Design the upper cover for the rear electronics bay of a spraying drone. The datum is the middle of the frame's inner wall at arm height: x across, y rearward, z up.

- Frame rim at z = 22, carrying a foam gasket 4 mm wide and 2 mm thick, to be closed to 1.4 mm. The gasket's outer edge runs through (±129.9, 0.4), (±129.9, 8.2) and (±59.5, 101.6).
- Four M3 screw posts, also at z = 22: (±58, 13) and (±61, 75).
- Battery plug, 56 × 18 mm, standing up through the cover at (0, 20), with a foam gasket on its collar.
- The battery's nose above it: 72 mm wide, reaching y = 44, underside at z = 28.6, with two screw heads down to z = 26.2.
- Two antennas, 27 mm across, with M10 stems 8 mm long at (±105, 16), each held by a nut 5 mm high.
- Arm hinges, 40 mm square, starting at (±118, 28) and running outward, 37° rearward of x.
- A lower pan meets the cover at z = -21.

Sun, chemical mist and a daily hosing are certain. The bay must stay dry, and the cover comes off for service. One per aircraft, 20,000 a year.

The outer shell can't seal, because the arm hinges break through it. So the cover has two walls. Behind about y = 50 the outside runs down to z = -21 to meet the pan, with notches for the hinges. Inside it, a skirt 1.5 mm thick at its foot, and 3.6 mm beside the hinges, comes down from the roof on to the frame's gasket; along the inner wall the cover's own wall does so. Together they keep out the water that runs in past the hinges.

The screw columns rest directly on the frame posts. That stops the skirt at z = 23.4 and sets the foam to 1.4 mm however hard the screws are tightened. The screw heads sit in wells. These fill with water and their holes lead into the bay, so each head needs a bonded sealing washer under it, 7 mm across and 1 mm thick.

A pocket in the roof takes the battery's nose, with its floor at z = 25.6, 0.6 mm below the screw heads. The plug passes an opening of about 58 × 20 mm there, sealed from below by its own gasket, and the antenna stems pass 10.4 mm holes. The gap of 0.2 mm round each stem would let water from the roof into the bay, so the nut draws each antenna down on a flat EPDM ring, 26 × 10 × 0.5 mm, between its foot and the roof. Roof, ring and nut then take 2.2 + 0.5 + 5 = 7.7 mm of the 8 mm stem. The roof lies at z = 43, with a sloping scoop at the rear.

ASA stands sunlight. The nominal wall is 2.2 mm, and drafted faces let the cover be moulded in a tool parted along its rim.

The model, in build123d:

```python
"""Tail cover."""

import math
from collections import namedtuple
from functools import cache
from build123d import *

FRONT_ROOT, REAR_ROOT, ROOT_Y = 167, 142, 222  # middles of the joint faces
FRONT_Z, REAR_Z = 230, 308  # arm axes over the floor
ARM, FRONT_SWEEP, REAR_SWEEP = 480, 33, 37  # joint face to motor; angles from x
TWIST, LEAN = 7, 5  # each motor turns about its arm and leans toward the hinge
ROTOR_ANGLES = (47, 28, -80, 23)  # from each arm's direction
DRAFT = 1
SHELL = 2.2
FOAM_GAP = 1.4
BAY, FRAME_H = 176, 22
FRONT_DEPTH, REAR_DEPTH = 124, 102
SEAL_Z = FRAME_H + FOAM_GAP
PAD_W = 42
Card = namedtuple("Card", "length width centre holes hole_d leads lead_d openings", defaults=((), 0, ()))
PLUG_Y = 20
PLUG_W = 56
PLUG_D = 18
FLIGHT_CARD = Card(104, 50, (0, 92), [(x, y) for x in (-35, 35) for y in (-20, 20)], 3.2)
BASE_L = 30
POD_TOP = 24
CREASE = -21
TAIL_TOP = 43
NOSE_TOP = 52
TAIL_PLAN = ((134, 0.3), (134, 94), (115, 114))
TAIL_ROOF = ((121, 1.6), (121, 85), (107, 101))
NOSE_PLAN = ((158, 0.3), (158, 18), (114, 114), (72, 138))
NOSE_WAIST = ((132, 1.4), (132, 20), (104, 109), (67, 133))
NOSE_ROOF = ((104, 1.8), (104, 22), (84, 102), (54, 121))
RTK_AT = (105, 16)
FIN_WINDOW = (50, 36)
PACK_Y = -124
PACK_NOSE = -96
PACK_NOSE_W = 72
ADD = Mode.ADD
CUT = Mode.SUBTRACT
UP = (0, 0, 1)
SIDES = (1, -1)
FLIP = Rot(180, 0, 0)


def tan(degrees):
    return math.tan(math.radians(degrees))


def way(place, x=0, y=0, z=0):
    return [round(v, 7) for v in (place * Pos(x, y, z)).position - place.position]


Arm = namedtuple("Arm", "name side front hinge clasp pod motor seat rotor")


def lay_arm(name, sx, sy, rotor_angle):
    """side: +1 where the hinge bolt stands to the left of the arm, seen from the body."""
    x, z, angle = (FRONT_ROOT, FRONT_Z, FRONT_SWEEP) if sy > 0 else (REAR_ROOT, REAR_Z, REAR_SWEEP)
    level = Pos(sx * x, sy * ROOT_Y, z) * Rot(0, 0, sy * (90 - sx * (90 - angle))) * Pos(ARM, 0, 0)
    pod = level * Rot(sx * sy * TWIST, 0, 0)
    motor = pod * Rot(0, -LEAN, 0)
    hinge = (pod if sy > 0 else level) * Pos(-ARM, 0, 0)  # canted front hinges let the front arms fold under the rear ones
    return Arm(name, -sx * sy, sy > 0, hinge, hinge * FLIP, pod, motor, motor * Pos(0, 0, POD_TOP), motor * Pos(0, 0, POD_TOP) * Rot(0, 0, rotor_angle))


ARMS = [lay_arm(*corner, angle) for corner, angle in zip((("front right", 1, 1), ("front left", -1, 1), ("rear left", -1, -1), ("rear right", 1, -1)), ROTOR_ANGLES)]
FRONT_ARMS, REAR_ARMS = ARMS[:2], ARMS[2:]
NOSE, TAIL = Pos(0, BAY, FRONT_Z), Pos(0, -BAY, REAR_Z) * Rot(0, 0, 180)


def frame_pads(front):
    """Each hinge base's back face in its end frame, with the side of its bolt."""
    frame, arms = (NOSE, FRONT_ARMS) if front else (TAIL, REAR_ARMS)
    return [(frame.inverse() * arm.hinge * Pos(-BASE_L, 0, 0), arm.side) for arm in arms]


def pad_planes(front):
    """Level planes on the two hinge pads, x along the arm."""
    return [Plane(pad.position, x_dir=way(pad, x=1), z_dir=UP) for pad, _ in frame_pads(front)]


def cover_posts(front):
    return [(side * x, y) for side in SIDES for x, y in (((76, 13), (74, 106)) if front else ((58, 13), (61, 75)))]


def frame_plan(front, by=0, spar=None):
    """An end frame's outline, moved inward; spar: where its inner side lies instead."""
    depth, sweep_angle = (FRONT_DEPTH, FRONT_SWEEP) if front else (REAR_DEPTH, REAR_SWEEP)
    corner = max(pad_planes(front), key=lambda pad: pad.origin.X).from_local_coords((-2, -PAD_W / 2 - 2))
    plan = inset(both_sides([(corner.X, -20), (corner.X, corner.Y), (corner.X - (depth - corner.Y) * tan(sweep_angle), depth)]), by)
    return [(x, y if y > 0 else by if spar is None else spar) for x, y in plan]


def outline(points, radius=0):
    with BuildSketch() as sketch:
        Polygon(*points, align=None)
        if radius:
            fillet(sketch.vertices(), radius)
    return sketch.sketch


def corners(x0, x1, y0, y1):
    return [(x0, y0), (x1, y0), (x1, y1), (x0, y1)]


def oblong(width, height, radius=0, x=0, y=0):
    return outline(corners(x - width / 2, x + width / 2, y - height / 2, y + height / 2), radius)


def both_sides(half):
    return [*half, *[(-x, y) for x, y in reversed(half)]]


def inset(points, by):
    """An anticlockwise polygon with each side moved inward."""
    moved = []
    for before, here, after in zip([points[-1], *points], points, [*points[1:], points[0]]):
        a, b = (Vector(here) - Vector(before)).normalized(), (Vector(after) - Vector(here)).normalized()
        shift = Vector(-a.Y - b.Y, a.X + b.X) * (by / (1 + a.dot(b)))
        moved.append((here[0] + shift.X, here[1] + shift.Y))
    return moved


def prism(sketch, start, end, draft=0, mode=ADD, plane=Plane.XY):
    """Extrudes a sketch between two levels of a plane, narrowing by the draft."""
    extrude(plane.offset(start) * sketch, amount=end - start, taper=draft, mode=mode)


def facets(rows, mode=ADD, plane=Plane.XY):
    """A ruled loft through rows of level, corners and corner radius."""
    loft([(plane.offset(level) * outline(points, radius)).face() for level, points, radius in rows], ruled=True, mode=mode)


def posts(spots, diameter, start, end, draft=0, mode=ADD, plane=Plane.XY):
    """Round bosses or cored holes between two levels of a plane, narrowing by the draft."""
    radius, length = diameter / 2, abs(end - start)
    feet = [Plane(plane.from_local_coords((x, y, start)), z_dir=plane.z_dir * (end - start)) for x, y in spots]
    add([Solid.make_cone(radius, radius - length * tan(draft), length, foot) if draft else Solid.make_cylinder(radius, length, foot) for foot in feet], mode=mode)


@cache
def cover_skin(front, wall=0):
    plan = both_sides(NOSE_PLAN if front else TAIL_PLAN)
    if front:
        rows = [(CREASE, plan), (27 - wall, inset(plan, 0.9)), (35 - wall / 2, both_sides(NOSE_WAIST)), (NOSE_TOP - wall, inset(both_sides(NOSE_ROOF), -wall / 30))]
    else:
        rows = [(CREASE, plan), (28 - wall / 2, inset(plan, 0.9)), (TAIL_TOP - wall, both_sides(TAIL_ROOF))]
    with BuildPart() as part:
        facets([(z, inset(points, wall), 8 - wall) for z, points in rows])
        if not front:  # scoop for the hand that lifts the battery
            facets([(20 - 1.2 * wall, corners(-46 - wall, 46 + wall, 114, 140), 4 + wall), (TAIL_TOP + 3 - 1.2 * wall, corners(-57 - wall, 57 + wall, 78, 140), 4 + wall)], CUT)
            prism(oblong(PACK_NOSE_W + 5 + 2 * wall, 2 * (wall + 2.5 - PACK_NOSE - PACK_Y - BAY), 8 + wall), TAIL_TOP + 1, SEAL_Z + SHELL - wall, DRAFT, CUT)  # pocket for the battery's nose
    return part.part


def frame_opening():
    with BuildPart() as part:
        prism(oblong(400, 104), CREASE, SEAL_Z, 2)
    return part.part


def round_hinge(pad, by=0):
    """The room of a hinge on its pad's plane, grown by so much."""
    return inset(corners(-1.6, 60, *((-30, 26) if pad.origin.X > 0 else (-26, 30))), -by)


def cover_notches(front):
    """Openings for the hinges, outside the gasket, and for the battery plug or the flight controller's fins."""
    top = NOSE_TOP if front else TAIL_TOP
    with BuildPart() as part:
        for pad in pad_planes(front):
            prism(outline(round_hinge(pad), 3), top + 1, CREASE, DRAFT, plane=pad)
        if front:
            prism(oblong(*FIN_WINDOW, 3, *FLIGHT_CARD.centre), top + 1, top - SHELL, 3)
        else:
            prism(oblong(PLUG_W + 2.4, PLUG_D + 2.4, 4, 0, PLUG_Y), SEAL_Z + SHELL + 1, SEAL_Z, 3)
    return part.part


front = False

top = NOSE_TOP if front else TAIL_TOP
with BuildPart() as skirt:  # comes down from the roof on to the frame's gasket
    facets([(z, frame_plan(front, by, -8), 0) for z, by in ((SEAL_Z, 1.3), (top, 1))])
    for pad in pad_planes(front):
        prism(outline(round_hinge(pad, 1.9)), SEAL_Z, top, -DRAFT, plane=pad)
    facets([(z, frame_plan(front, by, -6), 1) for z, by in ((SEAL_Z, 2.8), (top, 3.1))], CUT)
with BuildPart() as room:
    add(cover_skin(front, SHELL))
    add(skirt.part, mode=CUT)
    add(frame_opening())
    posts(cover_posts(front), 12.4, top, FRAME_H, DRAFT, CUT)
with BuildPart() as part:
    add(cover_skin(front))
    add(room.part, mode=CUT)
    add(cover_notches(front), mode=CUT)
    posts(cover_posts(front), 8.6, top, FRAME_H + SHELL, DRAFT, CUT)
    posts(cover_posts(front), 3.4, FRAME_H + SHELL, FRAME_H, mode=CUT)
    if not front:
        posts(both_sides([RTK_AT]), 10.4, top, top - SHELL, mode=CUT)  # sealed by an EPDM ring under each antenna's foot

result = part.part
```
